Carrier of a robot's suction gripper. Datum: the centre and the top face.

- Above: a rod of 36 diameter with a 16 bore for cable and air, and four M4 threads on a 26 circle at 45°.
- Below: two air tubes, 20 diameter and 344 long, along x at y = ±70. Four clamps hold them at x = ±124, each with two M4 screws 31 apart across the tube.
- Four end cups on M10 studs at x = ±217, y = ±70, with 20 mm washers.
- A vacuum unit of 90 x 44 hangs below, with M4 threads at x = 58 and 118, y = 0.
- A 17 kg carton pulls 208 N in all, shared by the four clamps.
- It counts against the arm's payload: 1.2 kg at most.
- Cartons stand close by: stay within 520 x 220.
- 200 a year.

All its neighbours bolt to flat faces, so a flat plate is enough: 5 mm 6061-T6, laser-cut, with its holes drilled in a jig.

The load peaks beside the rod. Two clamps pull 104 N at 106 mm from the rod's edge, which makes 11,000 N mm on a section 184 x 5 mm: about 14 MPa. The thickness is there for stiffness and to give the screws a firm seat.

The outline is 478 x 184 mm, which leaves 22 mm from the end studs to the long edges and to the ends. Corners are rounded to 20 mm, because the plate passes people and cartons.

Outside the clamps the plate carries only the end cups. Two windows of 62 x 92 mm at x = ±180 save 0.15 kg there, and the finished plate weighs about 1 kg. The 16 mm centre hole continues the rod's bore.

The model, in FreeCAD:

```python
"""Gripper plate. Its top face lies at z = 0."""

import FreeCAD as App
import Part
from FreeCAD import Vector
from math import cos, radians, sin

ROD_BORE = 16
ROD_CIRCLE = 26
CUP_PITCH = 62
CUP_ROWS = 140
CUPS_A_ROW = 8
GRIP_PLATE, GRIP_T = (478, 184), 5
SADDLE_SCREWS = 31
SADDLE_X = 124
EJECTOR_X = 88
CLEARANCE = {3: 3.4, 4: 4.5, 5: 5.5, 6: 6.6, 8: 9, 10: 11, 12: 13.5}


def polar(r, angle):
    return r * cos(radians(angle)), r * sin(radians(angle))


def ring_of(count, circle, start=0):
    return [polar(circle / 2, start + 360 * k / count) for k in range(count)]


def corners(width, height, x=0, y=0):
    return [(x + sx * width / 2, y + sy * height / 2) for sx, sy in ((-1, -1), (1, -1), (1, 1), (-1, 1))]


def block(width, height, z0, z1, x=0, y=0, radius=0):
    box = Part.makeBox(width, height, z1 - z0, Vector(x - width / 2, y - height / 2, z0))
    if not radius:
        return box
    upright = [e for e in box.Edges if e.BoundBox.ZLength > (z1 - z0) / 2]
    return box.makeFillet(radius, upright)


def rounds(places, d, t):
    """Round holes through a sheet."""
    return [Part.makeCylinder(d / 2, t + 2, Vector(x, y, -t - 1)) for x, y in places]


CUPS_X = [(k - (CUPS_A_ROW - 1) / 2) * CUP_PITCH for k in range(CUPS_A_ROW)]
SADDLES = corners(2 * SADDLE_X, CUP_ROWS)
EJECTOR_SCREWS = [(EJECTOR_X + x, 0) for x in (-30, 30)]

frame = block(*GRIP_PLATE, -GRIP_T, 0, radius=20)
tools = []
for side in (1, -1):  # windows that save weight
    tools.append(block(62, CUP_ROWS - 48, -GRIP_T - 1, 1, x=side * 180, radius=12))
tools += rounds([(0, 0)], ROD_BORE, GRIP_T)
tools += rounds(corners(2 * CUPS_X[-1], CUP_ROWS), CLEARANCE[10], GRIP_T)
tools += rounds([*EJECTOR_SCREWS, *((x, y + s * SADDLE_SCREWS / 2) for x, y in SADDLES for s in (1, -1))], CLEARANCE[4], GRIP_T)
tools += rounds(ring_of(4, ROD_CIRCLE, 45), CLEARANCE[4], GRIP_T)

result = frame.cut(tools)
Part.show(result)
```
